A small floor toy drives on two wheels with rubber tyres. The tyre exists; the wheel inside it is wanted.

1. Tyre: 18 mm outside and 4 mm wide. Unstretched, its bore is 14.2 mm, with a groove in the middle 0.4 mm deep.
2. Axle: steel, 2 mm, knurled under the wheels, with a stop 6.8 mm from its middle on each side, against which the wheel is pushed home.
3. Bearing faces stand 11.56 mm from the middle on the left and 11.9 on the right. The left wheel takes the axle's end thrust there.
4. If the toy is held down and blocked, the stalled motor can put about 56 mN m on one wheel. A child pressing on the toy loads it with about 45 N, and with up to 90 N if one wheel takes it all.
5. The same piece should serve left and right. The yearly need is 200,000.

Grip comes from the tyre, so the wheel only has to hold it and stay on the axle. Moulded polypropylene does both cheaply.

The rim is 14.6 mm across and stretches the tyre by 0.4 mm. A bead in its middle, 0.4 mm high, sits in the tyre's groove and keeps it from walking off.

The bore of 1.92 mm is pressed on the 2 mm axle, whose knurl bites into it and carries the torque. It has a lead-in on the inner face. A collar 3.8 mm across stands 0.7 mm out of the outer face, so the hub ends 11.5 mm from the axle's middle. On the left that leaves 0.06 mm of play; on the right the same wheel runs free by 0.4. A small collar rubs at a small radius.

Recesses on both sides leave a web of 1.4 mm. With all 90 N on one wheel, the web at the 4.6 mm hub sees 90/(4.6 × 1.4) = 14 MPa, about half of what polypropylene bears.

The model, in CadQuery:

```python
"""Drive wheel, about z, which points outward along the axle. z = 0 is the middle of the rim, 8.8 mm from the axle's middle."""

import math
import cadquery as cq

DRAFT = 1.0
PRESS = 0.08  # a hub's bore under its shaft, whose knurl adds to it
HUB_D = 4.6
SHAFT_D = 2
WHEEL_RIM_D = 14.6
WHEEL_X = (6.8, 10.8)
WHEEL_HUB_X = 11.5


def slope(degrees):
    return math.tan(math.radians(degrees))


def turned(points):
    """The profile (radius, height) revolved about z."""
    return cq.Workplane("XZ").polyline(points).close().revolve(360, (0, 0, 0), (0, 1, 0))


def hub_bore(z0, z1, d=SHAFT_D - PRESS):
    """For a knurled shaft, with a lead-in at z0."""
    r, way = d / 2, math.copysign(1, z1 - z0)
    return turned([(0, z0), (r + 0.25, z0), (r, z0 + 0.3 * way), (r, z1), (0, z1)])


def wheel_tread():
    """The rim's profile, with the bead that keeps the tyre on."""
    r, half = WHEEL_RIM_D / 2, (WHEEL_X[1] - WHEEL_X[0]) / 2
    return [(r, -half), (r, -0.9), (r + 0.4, -0.4), (r + 0.4, 0.4), (r, 0.9), (r, half)]


r, half = wheel_tread()[-1]
hub_r, hub_length = (HUB_D - 0.8) / 2, WHEEL_HUB_X - WHEEL_X[1]
top = half + hub_length

# the rim and the drafted end of the hub
wheel = turned([
    (0, -half),
    *wheel_tread(),
    (hub_r, half),
    (hub_r - hub_length * slope(DRAFT), top),
    (0, top),
])

# a recess in each side, between hub and rim
for s in (1, -1):
    wheel = wheel.cut(turned([(HUB_D / 2, s * half), (r - 1.2, s * half), (r - 1.3, s * 0.7), (HUB_D / 2 + 0.1, s * 0.7)]))

wheel = wheel.cut(hub_bore(-half, top))

result = wheel
```
